A current transformer measures the input current of our RF matching box: 7.7 A at 387 V and 13.56 MHz, in an 8 mm line through its centre. The line's electric field would disturb the reading. I want an earthed screen that keeps this field off the winding but lets the magnetic field through. We build 400 boxes a year.

The wound ring is 25 mm outside, 14.2 mm inside and 5 mm long, and the screen has to hold it. Its two wire ends go to the detector board, which lies square to the line. That board also provides the earth. All parts share the line's axis. A PTFE sleeve of 12 mm diameter surrounds the line and stands 8.4 mm out of the board on the screen's side.

The screen has to stand between line and winding without closing a loop around the ring. It is a cup with an inner tube, open towards the board. The outer wall is 8 mm high and is soldered to earth. The inner tube stops 1 mm short of the board. If it touched the board's earth, tube, floor, wall and board would form a shorted turn, and the transformer would read almost nothing.

Brass C360 turns cleanly and takes solder. The cup is turned from bar, and its ring groove is milled. The groove is 6 mm wide, so a stout cutter fits. It leaves 0.5 mm outside the ring and 0.1 mm inside, which centres the ring for gluing. Above the ring 2.2 mm remain for the wire ends.

The 12.4 mm bore slips over the PTFE sleeve with 0.2 mm all round. The sleeve is longer than the cup, so PTFE lies between line and brass over the full height. The walls are 0.8 to 1 mm thick.

The model, in CadQuery:

```python
"""Transformer screen. An earthed cup keeps the line's electric field off the winding. Its inner tube ends short of the board, or it would be a shorted turn."""

import cadquery as cq

BUSH_SLEEVE = 12
DETECTOR_BORE = BUSH_SLEEVE + 0.4
SCREEN_D, SCREEN_H, SCREEN_FLOOR, SCREEN_GROOVE, SCREEN_GAP = 28, 8, 0.8, (14, 26), 1


def disc(d, z0, z1):
    return cq.Workplane("XY", origin=(0, 0, z0)).circle(d / 2).extrude(z1 - z0)


result = (
    disc(SCREEN_D, 0, SCREEN_H)
    .cut(disc(SCREEN_GROOVE[1], SCREEN_FLOOR, SCREEN_H))
    .union(disc(SCREEN_GROOVE[0], 0, SCREEN_H - SCREEN_GAP))
    .cut(disc(DETECTOR_BORE, 0, SCREEN_H))
)
```
